- Half of a clamp that holds a drone's arm tube between two hub plates. Upper and lower halves should be one part.
- Datum: the tube's axis. The tube is aluminium, 70 mm outside, 3 mm wall.
- The plates' inner faces are 42 mm above and below the datum.
- Two M8 bolts pass through both plates, 44 mm to each side of the datum.
- At some clamps an M5 screw comes through the upper plate, on the tube's centre line, and its tip enters a 5.2 mm hole in the tube to stop it twisting.
- Room: 50 mm along the tube, 125 mm across.
- At full thrust the arm presses toward the lower plate with up to 23 kN.
- 960 halves a year.

The tube must be gripped firmly and still slide in at assembly. Each half is a 6061 block, 104 mm wide and 20 mm long, with a half-round seat of 35 mm radius. It stops 0.5 mm short of the tube's axis, so a closed pair keeps a 1 mm gap and the bolts' force goes into the tube.

Over the tube 7 mm of metal remains, backed by the plate. The 23 kN load spread over 70 × 20 mm is only 16 MPa, so 6061 is enough.

Outline and seat are milled in one set-up, because the section is constant along the tube. The bolt holes are 8.4 mm. Every half has the M5 hole through its back, used or not, so that 960 pieces a year share one program.

CAD program (CadQuery, mm):

```python
"""Root clamp. One half; the tube runs along X."""

import cadquery as cq

CLAMP_H, CLAMP_W, CLAMP_T, CLAMP_BOLT_Y, CLAMP_GAP = 42, 104, 20, 44, 1
ARM_TUBE = (70, 3)
CLEAR = {3: 3.4, 4: 4.5, 5: 5.5, 6: 6.6, 8: 8.4, 10: 10.5}
SIDES = (1, -1)

tube = cq.Workplane("YZ").circle(ARM_TUBE[0] / 2).extrude(CLAMP_T, both=True)

clamp = (
    cq.Workplane("YZ")
    .center(0, (CLAMP_H + CLAMP_GAP / 2) / 2)
    .rect(CLAMP_W, CLAMP_H - CLAMP_GAP / 2)
    .extrude(CLAMP_T / 2, both=True)
    .cut(tube)
    .faces(">Z")
    .workplane(origin=(0, 0, 0))
    .pushPoints([(0, s * CLAMP_BOLT_Y) for s in SIDES])
    .hole(CLEAR[8])
    .faces(">Z")
    .workplane(origin=(0, 0, 0))
    .pushPoints([(0, 0)])
    .hole(5)  # for a screw whose tip keys the tube
)

result = clamp
```
